This is the last piece of a large axial pump that washes silt from under a pipeline. It narrows the stream and aims it at the seabed.

- Flow: 12,000 m³/h of seawater with sand, which must leave at about 8 m/s.
- Upstream it meets the lower face of a flat flange with a 956 mm bore and 1,120 mm outside diameter.
- Seven radial vanes are fixed to its inside, from 70 to 230 mm below that face.
- It may reach at most 460 mm below the flange.
- The inside sees up to 34 kPa above the sea, and the free end may touch the bed.
- The shop can't roll cones.
- Four are needed a year.

The exit follows from the speed: 3.33 m³/s at about 8 m/s needs 0.41 m², so the opening is 720 mm.

From the flange the inside narrows from 960 to 750 mm over 410 mm, about 14 degrees a side. The straight wall lets the vanes have straight outer edges. At the bottom a 15 mm bend turns into a narrow flat lip round the opening, which stiffens the free end against knocks.

Rolling is out, and four a year don't pay for press tools, so the cone is spun from a round blank. The lip is what remains of the blank's flat centre.

The wall is 6 mm S355. Pressure hardly matters, at 0.034 x 480 / 6 = 2.7 MPa, so nearly all the thickness is there for sand wear, knocks and welding. The upper edge is welded to the flange.

The part in build123d (millimetres):

```python
"""Outlet cone."""

from build123d import *

CONE_T = 6
CONE_BEND = 15
OUTLET_D, OUTLET_R0, OUTLET_R1, OUTLET_H = 720, 375, 480, 410


def spun_section(hole_d, r0, r1, height, t):
    """The wall of a spun cone, whose inside rises from a flat at z = 0."""
    with BuildSketch(Plane.XZ) as wall:
        with BuildLine():
            FilletPolyline((hole_d / 2, 0), (r0, 0), (r1, height), radius=CONE_BEND)
            offset(amount=t, side=Side.RIGHT)
        make_face()
    return wall.sketch


with BuildPart() as cone:
    revolve(spun_section(OUTLET_D, OUTLET_R0, OUTLET_R1, OUTLET_H, CONE_T), Axis.Z)

result = cone.part
```
